Above a hospital robot's cargo space we need a ceiling that closes it toward the electronics and can be wiped with disinfectant. It meets two upright side walls, 406 mm apart inside, and a back panel whose top edge is 1 mm lower than theirs. All three are 1 mm stainless 304. Frame tubes cross 1 mm above the side walls' top edges. Take the back panel's rear face as datum. Two door bolts, 10 mm square, drop through the ceiling 569 mm ahead of it, 52 mm each side of the middle. The robot's front cover curves past at about 715 mm radius, centred 69 mm behind the datum. The ceiling carries no load. We build 200 robots a year.

With no load to carry, the roof can be a flat laser-cut sheet. I take the walls' own material, 1 mm stainless 304: equal thicknesses weld evenly, and it stands the disinfectant.

It is 406 mm wide and fits between the walls, with its top flush with their edges. The corner seams are then welded from outside, and the frame tubes above stay clear. At the back it lies on the panel's lower edge.

The front edge is an arc of 706 mm radius about the same centre as the cover, so an even gap of about 9 mm remains. The middle reaches 637 mm forward of the back, well past the bolts. Each bolt gets a 13 mm square hole, which leaves 1.5 mm all round for the error of a welded liner.

The part in CadQuery (millimetres):

```python
"""Liner roof, in the robot's coordinates: z = 0 is the ground it drives on, the front faces -y, and the back panel's rear face lies at y = 215."""

import cadquery as cq

FRONT = -436
FRONT_R = 720
UPPER_Z = 220
UPPER_T = 5
FRAME_Z = UPPER_Z + UPPER_T
TUBE = 25
CARGO_W = 406
CARGO_H = 630
LINER_T = 1
LINER_Z = FRAME_Z + TUBE
LINER_BACK = 215
LINER_TOP = LINER_Z + CARGO_H + 2 * LINER_T
ROOF_Z = LINER_TOP - 1
ROOF_INSET = 14
HEAD_Z = LINER_TOP + TUBE
BOLT_X = 52
BOLT_Y = -354
BOLT_W = 10
SIDES = (-1, 1)


def bowed_lip(inset):
    """The liner's front edge follows the doors."""
    return (
        cq.Workplane("XY", origin=(0, FRONT + FRONT_R, 0))
        .circle(FRONT_R - inset)
        .extrude(HEAD_Z)
    )


bolts = (
    cq.Workplane("XY", origin=(0, 0, ROOF_Z))
    .pushPoints([(s * BOLT_X, BOLT_Y) for s in SIDES])
    .rect(BOLT_W + 3, BOLT_W + 3)
    .extrude(2 * LINER_T, both=True)
)

roof = (
    cq.Workplane("XY", origin=(0, 0, ROOF_Z))
    .center(0, (FRONT + LINER_BACK) / 2)
    .rect(CARGO_W, LINER_BACK - FRONT)
    .extrude(-LINER_T)
    .intersect(bowed_lip(ROOF_INSET))
    .cut(bolts)
)

result = roof
```
